Four posts hold a microwave cavity block above an instrument's base plate.

1. The base plate's top and the block's underside are 88 mm apart and parallel.
2. M4 screws come in on the post's axis from both ends. They reach 6 mm into it from below and 8 mm from above.
3. The block and what it carries weigh about 7 kg. Knocks in handling reach 3 g sideways, which is about 50 N a post.
4. One post stands in a half-round notch in the edge of a neighbouring part and must not touch it. The notch has a radius of 8 mm about the post's axis. Another post stands beside a sheet wall, whose face is 5.5 mm from that post's axis.
5. The air inside is dry and warm.
6. 1,200 are needed a year.

Sideways knocks load the post more than weight does. Held at both ends, it bends with 50 N × 44 mm = 2.2 N m. A 10 mm round bar, 9 mm across at its chamfered end and with an M4 hole, has a section modulus of 69 mm³ there, so the stress is 32 MPa, low for 6061-T6. The same 10 mm leaves 3 mm to the notch, and 0.5 mm to the sheet wall, so the bar can't be thicker than 11 mm.

Bright bar already has its finished diameter, so each post is only sawn, faced to 88 mm and tapped. Both ends get the same M4 hole, 13 mm deep. That takes either screw with room for the tap's lead, and the post can't be fitted upside down. A 0.5 mm chamfer at each end keeps burrs off the seating faces.

The part in FreeCAD (millimetres):

```python
"""Post."""

import FreeCAD as App
import Part
from FreeCAD import Vector

UP = Vector(0, 0, 1)
DOWN = Vector(0, 0, -1)
BASE_Z = 20
BASE_T = 4
FLOOR_Z = BASE_Z + BASE_T
LOAD_Z = 120
GUIDE_WALL = 8
UNDER_Z = LOAD_Z - GUIDE_WALL
POST_THREAD = 13


def turned(profile):
    """Revolves (radius, z) about the z axis."""
    points = [Vector(r, 0, z) for r, z in profile]
    face = Part.Face(Part.makePolygon(points + points[:1]))
    return face.revolve(Vector(0, 0, 0), UP, 360)


length = UNDER_Z - FLOOR_Z
post = turned([(0, 0), (4.5, 0), (5, 0.5), (5, length - 0.5), (4.5, length), (0, length)])
post = post.cut(Part.makeCylinder(4 / 2, POST_THREAD, Vector(0, 0, 0), UP))
post = post.cut(Part.makeCylinder(4 / 2, POST_THREAD, Vector(0, 0, length), DOWN))

result = post
Part.show(result)
```
